Design the cap that protects a motor's power lead where it enters the housing, and that stops pulls on the lead. Datum: the centre of the entry window, on the housing's top flat.

A rubber boot over the window does the sealing. It is 16.8 wide and 10.2 high in the middle, falling to about 7.9 at the sides, and reaches from 3.5 in front to 4.1 behind. Its mat, 21 wide, lies 0.8 thick on the flat from 8.8 in front to 5.6 behind, and mustn't be squeezed. Under the lead a rubber cradle, 6.9 wide, reaches 3.9 above the flat, from 8.3 to 6.8 in front.

The lead is 6.5 mm thick and leaves forward at height 5.5. A hexagonal crimp ring on it, 8 across flats and 1.8 long, has its front face 6.6 in front of the datum. It passes on 50 N of pull, and push and twist too. Two M2 threads, 4.2 deep, lie 8 behind the datum, 7.5 either side. Stay under 20 high. The housing reaches 80 °C, and we build 60,000 a year.

Load and seal are kept apart here. The two screws clamp a rear foot 0.8 mm deep hard onto the housing, so the hood hangs level over the mat. Its rim, rib and cheeks end 1.1 mm above the flat, which leaves 0.3 mm over the 0.8 mm mat. Right on the mat, they would squeeze one that is 0.1 mm too thick by that much.

The hood is 20 mm wide and 11.8 mm high over the flat, with walls of 1.5 mm, which leaves 0.1 mm round the boot. The crimp ring lies between the front wall, which takes pull, and a 1.2 mm rib behind it, which takes push. Two cheeks stand about 0.1 mm from its flats and stop twist. Under 50 N of pull the ring bears on roughly 11.6 mm² of wall, about 4.3 MPa, low for glass-filled PBT even at 80 °C.

The lead's opening is 6.9 mm wide, round above and open below, so the cap drops over lead and ring from above. It also lets one core form room, opening and screw holes in a mould parted at the foot. A pocket between the screws keeps the rear block from becoming a thick lump.

The part in CadQuery (millimetres):

```python
"""Power outlet.

The origin is 0.3 under the foot of the hood's front face, 8.3 in front of the datum and 0.8 above the flat; y is up and z runs to the rear.
OUTLET_Z and OUTLET_SCREW_Z are measured from the motor's mounting face, and POWER_Y from the motor's axis, 30 below the flat.
"""

import math
import cadquery as cq

SIZE = 60
DRAFT = 1
RIB_DRAFT = 0.6
CLEAR = {2: 2.4, 2.5: 2.9, 3: 3.4}
SEAL_GAP = 0.8  # height of the hard foot, as much as the seal's mat is thick
RIM_GAP = 0.3  # from the mat up to the hood's rim, rib and cheeks
POWER_D = 6.5
OUTLET_Z, OUTLET_W, OUTLET_L = 71.5, 20, 19
HOOD_L, HOOD_H, HOOD_SHOULDER, HOOD_ROOF, OUTLET_WALL = 14, 11, 7.8, 12, 1.5
EAR_H, EAR_POCKET = 5.8, (8, 2.4)
OUTLET_SCREW_X = 7.5
OUTLET_SCREW_Z = 87.8
POWER_Y = 35.5  # the lead's axis
RELIEF_RING_T, RELIEF_RING_L = 0.75, 1.8  # crimped on the lead's jacket
RELIEF_Z, RELIEF_PLAY, STOP_RIB = 1.7, 0.1, 1.2  # the power lead's ring lies between the outlet's front wall and a rib
BOOT_PLAY = 0.1
CABLE_PLAY = 0.4
HOOD_ROUND = 0.4


def slope(angle):
    return math.tan(math.radians(angle))


def level(y):
    """A workplane at height y that looks up; its second axis is -z."""
    return cq.Workplane(cq.Plane(origin=(0, y, 0), xDir=(1, 0, 0), normal=(0, 1, 0)))


def rounded(width, length):
    return cq.Sketch().rect(width, length).vertices().fillet(0.8)


OUTLET_Y = SIZE / 2 + SEAL_GAP
OUTLET_SCREWS = [(side * OUTLET_SCREW_X, OUTLET_Z - OUTLET_SCREW_Z) for side in (-1, 1)]  # on a level plane
LEAD_HEIGHT = POWER_Y - OUTLET_Y
RELIEF_FLATS = POWER_D + 2 * RELIEF_RING_T
STOP_RIB_Z = RELIEF_Z + RELIEF_RING_L
BOOT_Z = STOP_RIB_Z + STOP_RIB + BOOT_PLAY


def hood(wall):
    """The outlet's hood with its bevelled roof, or with a wall, the room inside it."""
    high = HOOD_H - wall
    roof = HOOD_ROOF / 2 - wall / 3
    fall = (HOOD_H - HOOD_SHOULDER) / (OUTLET_W - HOOD_ROOF) * 2
    bevels = (
        cq.Workplane("XY")
        .polyline([(roof, high), (roof + HOOD_H, high - HOOD_H * fall), (roof + HOOD_H, high)])
        .close()
        .extrude(HOOD_L)
        .mirror("YZ", union=True)
    )
    return (
        level(0)
        .center(0, -HOOD_L / 2)
        .placeSketch(rounded(OUTLET_W - 2 * wall, HOOD_L - 2 * wall))
        .extrude(high, taper=DRAFT)
        .cut(bevels)
        .edges()
        .filter(lambda edge: edge.BoundingBox().ymin > high / 2)
        .fillet(HOOD_ROUND)
    )


def outlet_body():
    ears = (
        level(0)
        .center(0, -OUTLET_L / 2)
        .placeSketch(rounded(OUTLET_W, OUTLET_L))
        .extrude(EAR_H, taper=DRAFT)
    )
    # the hood ends clear of the mat
    clearance = level(RIM_GAP).rect(2 * OUTLET_W, 2 * HOOD_L).extrude(-SEAL_GAP)
    # the screws clamp this foot on the housing
    foot = (
        level(0)
        .center(0, -(HOOD_L + OUTLET_L) / 2)
        .placeSketch(rounded(OUTLET_W, OUTLET_L - HOOD_L))
        .extrude(-SEAL_GAP, taper=DRAFT)
    )
    return ears.union(hood(0)).cut(clearance).union(foot)


def lead_arch(width, lean=DRAFT):
    """The opening for the power lead: round above its axis, open below."""
    foot = width / 2 + LEAD_HEIGHT * slope(lean)
    return (
        cq.Workplane("XY")
        .moveTo(-foot, 0)
        .lineTo(foot, 0)
        .lineTo(width / 2, LEAD_HEIGHT)
        .threePointArc((0, LEAD_HEIGHT + width / 2), (-width / 2, LEAD_HEIGHT))
        .close()
    )


def outlet_room():
    # a rib behind the lead's ring, and a cheek on two of its flats
    rib = (
        level(HOOD_H)
        .center(0, -STOP_RIB_Z - STOP_RIB / 2)
        .rect(OUTLET_W, STOP_RIB)
        .extrude(-HOOD_H, taper=RIB_DRAFT)
    )
    cheek_l = STOP_RIB_Z + STOP_RIB / 2
    cheeks = (
        level(HOOD_H)
        .center(0, -cheek_l / 2)
        .rarray(RELIEF_FLATS + RELIEF_PLAY + STOP_RIB, 1, 2, 1)
        .rect(STOP_RIB, cheek_l)
        .extrude(-HOOD_H, taper=RIB_DRAFT)
    )
    pocket = (
        level(-SEAL_GAP)
        .center(0, -(HOOD_L + OUTLET_L) / 2)
        .placeSketch(rounded(*EAR_POCKET))
        .extrude(SEAL_GAP + EAR_H - OUTLET_WALL, taper=DRAFT)
    )
    screws = (
        level(-SEAL_GAP)
        .pushPoints(OUTLET_SCREWS)
        .circle(CLEAR[2] / 2 + 0.1)
        .extrude(SEAL_GAP + EAR_H, taper=DRAFT)
    )
    return (
        hood(OUTLET_WALL)
        .cut(rib)
        .cut(cheeks)
        .union(lead_arch(POWER_D + CABLE_PLAY).extrude(BOOT_Z))
        .union(pocket)
        .union(screws)
    )


result = outlet_body().cut(outlet_room())
```
